- Scrap mouldings slide down this wall to the knives of a granulator. It is the inner rear wall of a hopper that leans 45 degrees, so it lies underneath.
- Datum: the rotor's axis. Heights run up the hopper, offsets toward its rear.
- Chute above: its floor is at offset 165 and starts at height 720.
- Seat bar below: top at height 52, inner edge at offset 147.
- Side walls: inner faces 302 apart.
- Outer skin: 2 mm sheet, screwed on behind the liner, with sound foam in the hollow between. Its top slopes in at 45 degrees, the outer face running from offset 215 at height 672 to offset 167 at height 720, where it meets the chute.
- Behind the foot stands a steel backing, 12 thick and 160 high, which follows the liner's angle.
- The knives throw pieces against the foot with up to 3.3 kN, the motor's peak.
- Pieces measure up to 250 x 120 mm. The wall is wiped clean at each colour change.
- Needed: 150 a year.

Scrap should slide from chute to knives without a step to hang on. I make the wall one flat plate, laser-cut from 3 mm S235 and welded in.

It starts at offset 165, flush with the chute's floor, and ends at 146, 1 mm inside the seat's edge, so neither joint stands up against the flow. The 19 mm between them are spread over the whole 663 mm length. That leans the plate only 1.6 degrees, and with the hopper at 45 it still falls at about 43 degrees. A bend would save nothing and give chips a corner.

The blows land at the foot, where the 12 mm backing lies against the sheet and takes the 3.3 kN. So the liner needn't be a thick plate itself. It is 302 wide and meets both side walls, so no chips get past its sides. At the top it ends 5 mm short of the chute, which leaves a shallow groove to wipe out. Between the liner's rear edge and the sloping skin the steel leaves a slit of 0.9 mm, through which dust and fine chips would fall into the hollow wall, where no cloth reaches. So I have it closed over its whole 302 mm with a bead of polyurethane sealant, kept below the liner's face. The bead is laid on the painted steel once the skin is screwed on, and before the chute goes on. Taking the skin off cuts the bead, and it must then be laid anew.

The part in build123d (millimetres):

```python
"""Rear liner."""

from build123d import *

UP = (0, 0, 1)
RIGHT = (1, 0, 0)


def outline(points):
    """A sketch through corners (u, v) or (u, v, radius)."""
    with BuildSketch(mode=Mode.PRIVATE) as sketch:
        Polygon(*[p[:2] for p in points], align=None)
        for u, v, radius in (p for p in points if len(p) == 3):
            fillet(sketch.vertices().sort_by_distance((u, v, 0))[0], radius)
    return sketch.sketch


def folded(points, t, radius=None):
    """The section of bent sheet: the points run along one face, and the metal lies to their left."""
    radius = radius or t
    ways = [(Vector(b) - Vector(a)).normalized() for a, b in zip(points, points[1:])]
    near, far = [], []
    for point, a, b in zip(points, ways[:1] + ways, ways + ways[-1:]):
        other = Vector(point) + Vector(UP).cross(a + b) * (t / (1 + a.dot(b)))
        turn = a.cross(b).Z
        radii = ((), ()) if abs(turn) < 1e-6 else ((radius + t,), (radius,))[::1 if turn > 0 else -1]
        near.append((*point, *radii[0]))
        far.append((other.X, other.Y, *radii[1]))
    return outline(near + far[::-1])


def extrude_x(sketch, x0, x1, mode=Mode.ADD):
    """A sketch in (y, z), from x0 to x1."""
    extrude(Plane.YZ.offset(x0) * sketch, x1 - x0, dir=RIGHT, mode=mode)


SHEET = 2
WALL = 3
CHAMBER = 151
SPLIT_W = 40
BAR = 12
CHUTE_V = (-43, 167)
SEAM_W = 720
SEAT_W = SPLIT_W + BAR
THROAT_V = 146
REAR_LINER_LINE = [(CHUTE_V[1] - SHEET, SEAM_W - 5), (THROAT_V, SEAT_W + 0.1)]  # sealant closes the slit between its top and the skin

with BuildPart() as part:
    extrude_x(folded(REAR_LINER_LINE, WALL), -CHAMBER, CHAMBER)

result = part.part
```
